A folding footplate on a leg press swings on two steel hinge sleeves. Each has to be joined to the plate's lower edge, and this part is the link.

- Sleeve: 24 mm outside, 40 mm long, lying parallel to the edge.
- Plate edge: a 3 mm steel lip whose flat outer face is 27 mm from the sleeve's axis. The flat runs from 5 mm on the user's side of the axis to 20 mm on the far side. A 30 × 30 × 2.5 mm box section, welded in along the edge, backs the lip from inside.
- The sleeve's ends must stay clear, as flanged bushes are pressed in there, 14 mm deep in an 18 mm bore.
- Load at each sleeve, feet at the plate's top edge: 4.3 kN along the lip's depth and 3.6 kN square to it.
- All welded, then powder coated. We need 1,000 a year.

Between the sleeve's crown and the lip there are 27 − 12 = 15 mm, so a solid 20 × 15 flat bar in S355 fills the gap as it comes from the mill. Sawing it to length is the only operation before welding.

The 20 mm side lies on the lip and starts where the flat starts, just past the bend, leaving 5 mm of flat beyond it for a weld. The length is 32 mm, which keeps the welds 4 mm back from each end of the sleeve and off the faces where the bush flanges sit. They still run over 10 mm of each 14 mm bush seat, and their heat pulls the bore out of round. So the sleeve's bore is left 0.3 mm under size, reamed to 18 mm H7 after welding, and plugged for the powder coating.

The push along the lip acts at the sleeve's axis, 27 mm from the lip, and bends the block: 4,300 × 27 / 2,133 = 54 MPa. The welds are therefore the weaker link, and a solid block gives them thick edges to bite on.

CAD program (FreeCAD, mm):

```python
"""Sleeve foot.

x runs from the sleeve to the lip, y along the lip's depth, z along the sleeve.
The origin is the middle of the section at one sawn end: 19.5 mm from the
sleeve's axis toward the lip, and 5 mm from it to the far side.
"""

import FreeCAD as App
import Part
from FreeCAD import Vector

SLEEVE_FOOT = (15, 20)
SLEEVE_L = 40
length = SLEEVE_L - 8

w, h = SLEEVE_FOOT
result = Part.makeBox(w, h, length, Vector(-w / 2, -h / 2, 0))
Part.show(result)
```
